This part is the feed bowl of a hand spice mill and also the frame for its grinding parts. Heights are from the upper face of the 0.8 mm top plate it stands on, which has a 37.2 mm hole.

- Below: a fixed grinding ring, 25.94 mm outside, reaches up to +1.5. Its 37 mm flange bears upward at −10. Two M3 screws hold it, at 15.75 mm radius, opposite each other and 20° from the bridge's plane.
- Inside: a U-shaped bridge, 23.9 mm across, stands on shoulders 16 mm wide at +10.5. Its tongues, 8 mm wide, reach down to +2.5 and are spread beneath.
- Centre: a 7 mm spindle.
- Above: the crank sweeps at +42.9.

It must hold 20 ml or more with these parts in it and pass 5 mm corns. A jam puts 2 N m on the ring. It touches food, so no lead is wanted. We build 1,000 a year.

The shape is a bowl over a thick spigot, so I sand-cast it round a core and turn it all over. A die would not pay at 1,000 a year. It has to be poured in the lead-free casting brass CC768S. The CC754S in the product's parts list contains lead and would miss the food requirement.

The spigot is 37 mm outside with a 26 mm bore for the ring. Its 5.5 mm wall leaves 1.25 mm on each side of the M3 threads. In a jam each screw takes 2,000 / (2 × 15.75) = 63 N.

Above the ring the bore narrows to a 23 mm throat, 8 mm clear round the spindle. Its top forms a ledge at 10.5 mm for the bridge's shoulders. Two broached keyways, 8.2 mm wide and 24.1 mm across, take the tongues.

The bowl's wall is 1.4 mm at the belly, thins to 1.2 mm under the rim and opens to a 43 mm mouth. The 50 mm rim stands at 32.5 mm, 10 mm under the crank. A 38.5 mm foot covers the plate's hole, and its rope knurl is ornament.

The part in FreeCAD (millimetres):

```python
"""Hopper."""

from math import cos, pi, radians, sin, sqrt, tan
import FreeCAD as App
import Part
from FreeCAD import Vector

HOPPER_H, RIM_D, RIM_T, MOUTH_D, NECK_D, FOOT_D, FOOT_T = 32.5, 50, 1.8, 43, 27.5, 38.5, 1.6
FLARE_Z, FLARE_R, BOWL_Z, BOWL_R, BOWL_WALL, BELLY_D, BELLY_Z, LIP_COVE_R = 2.8, 3.5, 7.6, 14.5, 1.4, 41.4, 19, 1.6
THROAT_D, THROAT_Z, LEDGE_D, LEDGE_Z = 23, 2.5, 29.6, 10.5
SPIGOT_D, SPIGOT_L = 37, 10
BRIDGE_SPAN = 23.9
TONGUE_W = 8
KNURL_PITCH, KNURL_DEPTH, ROPE_SLANT = 1, 0.25, 30
RING_D = 26
SCREW_R = 15.75
SCREW_ANGLE = 20
SCREW_TAP = 6
SCREW_DRILL = 7.5
M3 = 3
M3_CORE = 2.5
EDGE_BREAK = 0.4
SOLDER_GAP = 0.2  # on the diameter

Z_AXIS = Vector(0, 0, 1)


def point(r, z):
    return Vector(r, 0, z)


def toward(start, end, distance):
    return start + (end - start).normalize() * distance


def arc(start, end, center, radius):
    """The short arc from start to end."""
    return Part.Arc(start, toward(center, (start + end) * 0.5, radius), end)


def fillet(before, corner, after, radius):
    """The arc that rounds the corner between two straight lines."""
    a, b = (before - corner).normalize(), (after - corner).normalize()
    half = a.getAngle(b) / 2
    center = corner + (a + b).normalize() * (radius / sin(half))
    length = radius / tan(half)
    return arc(corner + a * length, corner + b * length, center, radius)


def bowl_center(low, high, radius):
    """The centre of a bowl arc, on the side of the hopper's axis."""
    chord = high - low
    inward = Vector(-chord.z, 0, chord.x).normalize()
    return (low + high) * 0.5 + inward * sqrt(radius**2 - (chord.Length / 2) ** 2)


def knurl(d, z, height, slant=0):
    """The grooves of a straight or slanted knurl round a rim."""
    count, lean = round(pi * d / KNURL_PITCH), tan(radians(slant))
    x, y = d / 2, lean * height / 2
    profile = Part.makePolygon([
        Vector(x + KNURL_DEPTH, y, z),
        Vector(x, y + KNURL_DEPTH, z),
        Vector(x - KNURL_DEPTH, y, z),
        Vector(x, y - KNURL_DEPTH, z),
        Vector(x + KNURL_DEPTH, y, z),
    ])
    groove = Part.Face(profile).extrude(Vector(0, -lean * height, height))
    return [groove.rotated(Vector(), Z_AXIS, (180 + 360 * i) / count) for i in range(count)]


def hopper_blank():
    """The hopper as turned."""
    neck, throat, seat, spigot, under_rim = NECK_D / 2, THROAT_D / 2, RING_D / 2, SPIGOT_D / 2, HOPPER_H - RIM_T
    belly, inside = point(BELLY_D / 2, BELLY_Z), point(BELLY_D / 2 - BOWL_WALL, BELLY_Z)
    lip = point(MOUTH_D / 2 + BOWL_WALL - 0.5, under_rim)
    ledge = point(LEDGE_D / 2, LEDGE_Z)
    seat_top, seat_end = point(seat, THROAT_Z), point(seat, -SPIGOT_L)
    spigot_top, spigot_end = point(spigot, 0), point(spigot, -SPIGOT_L)
    foot_top = point(FOOT_D / 2, FOOT_T)
    rim_under, rim_top = point(RIM_D / 2, under_rim), point(RIM_D / 2, HOPPER_H)
    mouth = point(MOUTH_D / 2, HOPPER_H)

    flare = fillet(foot_top, point(neck, FLARE_Z), point(neck, BOWL_Z), FLARE_R)
    lip_cove = fillet(belly, lip, rim_under, LIP_COVE_R)

    # The cove under the bowl touches the neck and the bowl's arc
    outer = bowl_center(point(neck, BOWL_Z), belly, BOWL_R)
    cove_r = neck + LIP_COVE_R
    cove_z = outer.z - sqrt((BOWL_R + LIP_COVE_R) ** 2 - (cove_r - outer.x) ** 2)
    cove = point(cove_r, cove_z)
    cove_start, cove_end = point(neck, cove_z), toward(outer, cove, BOWL_R)

    inner_r = BOWL_R - BOWL_WALL
    inner = bowl_center(ledge, inside, inner_r)

    start = toward(seat_end, seat_top, EDGE_BREAK)
    outline = Part.Wire([
        Part.makePolygon([
            start,
            toward(seat_end, spigot_end, EDGE_BREAK),
            toward(spigot_end, seat_end, EDGE_BREAK),
            toward(spigot_end, spigot_top, EDGE_BREAK),
            spigot_top,
            point(FOOT_D / 2, 0),
            foot_top,
            flare.StartPoint,
        ]),
        flare.toShape(),
        Part.makePolygon([flare.EndPoint, cove_start]),
        arc(cove_start, cove_end, cove, LIP_COVE_R).toShape(),
        arc(cove_end, belly, outer, BOWL_R).toShape(),
        Part.makePolygon([belly, lip_cove.StartPoint]),
        lip_cove.toShape(),
        Part.makePolygon([
            lip_cove.EndPoint,
            rim_under,
            toward(rim_top, rim_under, EDGE_BREAK),
            toward(rim_top, mouth, EDGE_BREAK),
            toward(mouth, rim_top, EDGE_BREAK),
            toward(mouth, inside, EDGE_BREAK),
            inside,
        ]),
        arc(inside, ledge, inner, inner_r).toShape(),
        Part.makePolygon([
            ledge,
            point(throat, LEDGE_Z),
            point(throat, THROAT_Z),
            seat_top,
            start,
        ]),
    ])
    return Part.Face(outline).revolve(Vector(), Z_AXIS, 360)


def screw_holes(d, depth):
    """The two screw holes, from the end of the spigot."""
    holes = []
    for angle in (SCREW_ANGLE, SCREW_ANGLE + 180):
        a = radians(angle)
        holes.append(Part.makeCylinder(d / 2, depth, Vector(SCREW_R * cos(a), SCREW_R * sin(a), -SPIGOT_L)))
    return holes


bridge_l, bridge_w = BRIDGE_SPAN + SOLDER_GAP, TONGUE_W + SOLDER_GAP

hopper = hopper_blank()
hopper = hopper.cut(Part.makeBox(bridge_l, bridge_w, HOPPER_H, Vector(-bridge_l / 2, -bridge_w / 2, 0)))
hopper = hopper.cut(screw_holes(M3, SCREW_TAP))
hopper = hopper.cut(screw_holes(M3_CORE, SCREW_DRILL))
hopper = hopper.cut(knurl(FOOT_D, 0, FOOT_T + 0.5, ROPE_SLANT))
hopper = hopper.cut(knurl(RIM_D, HOPPER_H - RIM_T, RIM_T))

result = hopper.removeSplitter()
Part.show(result)
```
